We need the core fitting of a vacuum food gripper, 3,000 a year. It carries air and every other piece. Depths run down from the tool's flat port face.

- Tool: G3/8 female port, sealed by a 17 × 1.5 O-ring; tightened to 15 N·m with a spanner 9.6 mm thick.
- Lock nut: slides on from above. Its 23 mm bore spans 12.6 to 14.8 and seals on a 20 × 1.5 O-ring; its M25×1 thread spans 16.1 to 21.75. It may push down with 3,500 N.
- Cover: 25.1 mm bore; must stop at 23.2.
- Soft body: pushed on from below. Its lip, 3.2 mm thick with a 28.5 mm mouth, is clamped to 2.6 mm under the cover and must turn when slack.
- The body's floor, its top at 43.3, rises up to 17 mm and must not block the air.

Hot caustic wash. Keep it light.

Caustic, threads and 15 N·m point to 316 stainless, and nearly every surface is round, so I turn it from bar and mill only the flats and the ring recess.

A flange 34.4 mm across, with its top at 25.8 mm depth, leaves the lip its 2.6 mm below the cover's shoulder. The 29.4 mm seat stretches the mouth by 3%, snug but able to turn. Below the flange, a smooth cone starts at 26 mm, inside the mouth, and spreads it.

A 16 mm bore saves mass and opens downward as a funnel that the rising floor can enter. Through the stud's 14.6 mm neck it shrinks to 6 mm, which keeps 139 mm² of steel there.

The flats are 21 mm apart and 10.5 mm long, enough for the spanner. They stop 2 mm below the port face, clear of the 1.2 mm recess. The 20.6 mm groove squeezes the nut's ring by 20%.

CAD program (build123d, mm):

```python
"""Stem. Hollow stem: nose, flange and seat for the lip, thread and ring groove for the nut, two spanner flats, and the stud with its ring recess.

z runs up from the gripper's fingertips. The port face lies at z = 87.5, so a depth in the brief is 87.5 - z.
"""

import math
from build123d import *

RIM_Z = 63.8
LIP_T = 3.2
LIP_Z = RIM_Z - LIP_T
LIP_LIFT = 1.1  # the flange lifts the body's lip this far, which draws the body's shoulder up against the cover's outer rim; ungreased, that rim then seals with about 30 N, and stays shut under the payload and at 20 kPa of blow-off
LIP_SQUEEZE = 0.6  # 19 % of the lip, between flange and cover
FLANGE_TOP_Z = LIP_Z + LIP_LIFT
SHOULDER_Z = FLANGE_TOP_Z + LIP_T - LIP_SQUEEZE
SEAT_D = 29.4  # stretches the mouth by 3 %
CORD, GLAND_DEPTH, GROOVE_W = 1.5, 1.2, 2
THREAD_D, THREAD_PITCH = 25, 1  # M25x1: its crests clear the sleeve's ring; four turns engage, which bear 12 kN at 0.6 of yield
NUT_THREAD_Z = 71.4  # top of its thread
SLEEVE_D = 23
CONNECTOR_D, CONNECTOR_AF = 22.8, 21
PORT_Z, RIM_BREAK = 87.5, 0.1  # the face that bears on the tool: its rim stands 2 above the flats
STUD_D = 16.66
STUD_L = 10
STUD_LEAD = 1
STUD_NECK_D, STUD_NECK_L = 14.6, 2
INLET_D, INLET_Z = 11, 91.5
BORE_D = 6  # leaves the neck strong enough for a hand's full pull on the spanner
RECESS_IN_D, RECESS_OUT_D = 17.2, 21.2  # lies outside the thread, where a cutter reaches it
FLAT_Z, FLAT_RUNOUT_R = 75, 0.5
FLAT_TOP_Z = 85.5  # the flats take a standard 21 mm spanner, 9.6 thick, and end under the rim
GROOVE_D, GROOVE_Z = SLEEVE_D - 2 * GLAND_DEPTH, 72.4  # for the sleeve's ring, close under the nut's top
THREAD_TOP_Z = NUT_THREAD_Z - THREAD_PITCH
FLANGE_D, FLANGE_T, FLANGE_R = 34.4, 1, 0.5
NOSE_D, NOSE_Z, NOSE_R = 26, 57.8, 0.8  # corner of the smooth cone that enters the mouth and spreads it; the floor's last stop
AIR_D, AIR_Z, DRILL_POINT = 16, 82.5, 140
FUNNEL_Z = 63.5  # the floor rises into the funnel; the stiff roots of the soft body's fingers, at the floor's edge, stay 2.5 below the nose, so air passes over them
BREAK = 0.3  # edges of the steel pieces


def corner(sketch, point):
    """The vertex of a sketch that lies nearest to a point."""
    return sketch.vertices().sort_by_distance((*point, 0))[0]


outer, stud, top = CONNECTOR_D / 2, STUD_D / 2, PORT_Z + STUD_L
point = 2 * math.tan(math.radians(DRILL_POINT / 2))
nose, flange = (NOSE_D / 2, NOSE_Z), [(FLANGE_D / 2, FLANGE_TOP_Z - FLANGE_T), (FLANGE_D / 2, FLANGE_TOP_Z)]
with BuildPart() as part:
    with BuildSketch(Plane.XZ) as section:
        Polygon(
            (INLET_D / 2, top),
            (INLET_D / 2, INLET_Z),
            (BORE_D / 2, INLET_Z - (INLET_D - BORE_D) / point),
            (BORE_D / 2, AIR_Z + (AIR_D - BORE_D) / point),
            (AIR_D / 2, AIR_Z),
            (AIR_D / 2, FUNNEL_Z),
            nose,
            *flange,
            (SEAT_D / 2, FLANGE_TOP_Z),
            (SEAT_D / 2, SHOULDER_Z),
            (THREAD_D / 2, SHOULDER_Z),
            (THREAD_D / 2, THREAD_TOP_Z),
            (outer, THREAD_TOP_Z + (THREAD_D - CONNECTOR_D) / 2),
            (outer, PORT_Z),
            (STUD_NECK_D / 2, PORT_Z),
            (STUD_NECK_D / 2, PORT_Z + STUD_NECK_L),
            (stud, PORT_Z + STUD_NECK_L),
            (stud, top),
            align=None,
        )
        with Locations((GROOVE_D / 2, GROOVE_Z)):
            Rectangle(CORD, GROOVE_W, align=Align.MIN, mode=Mode.SUBTRACT)
        fillet([corner(section, p) for p in flange], FLANGE_R)
        fillet([corner(section, p) for p in (nose, (AIR_D / 2, FUNNEL_Z))], NOSE_R)
        chamfer(corner(section, (stud, top)), STUD_LEAD)
        chamfer(corner(section, (outer, PORT_Z)), RIM_BREAK)
        chamfer([corner(section, p) for p in ((SEAT_D / 2, SHOULDER_Z), (INLET_D / 2, top))], BREAK)
    revolve(axis=Axis.Z)
    with BuildSketch(Plane.XY.offset(PORT_Z)):
        Circle(RECESS_OUT_D / 2)
        Circle(RECESS_IN_D / 2, mode=Mode.SUBTRACT)
    extrude(amount=-GLAND_DEPTH, mode=Mode.SUBTRACT)
    with BuildSketch(Plane.XZ) as flats:
        with Locations((CONNECTOR_AF / 2, FLAT_Z)):
            Rectangle(5, FLAT_TOP_Z - FLAT_Z, align=Align.MIN)
        fillet(corner(flats, (CONNECTOR_AF / 2, FLAT_Z)), FLAT_RUNOUT_R)
        mirror(about=Plane.YZ)
    extrude(amount=outer, both=True, mode=Mode.SUBTRACT)

result = part.part
```
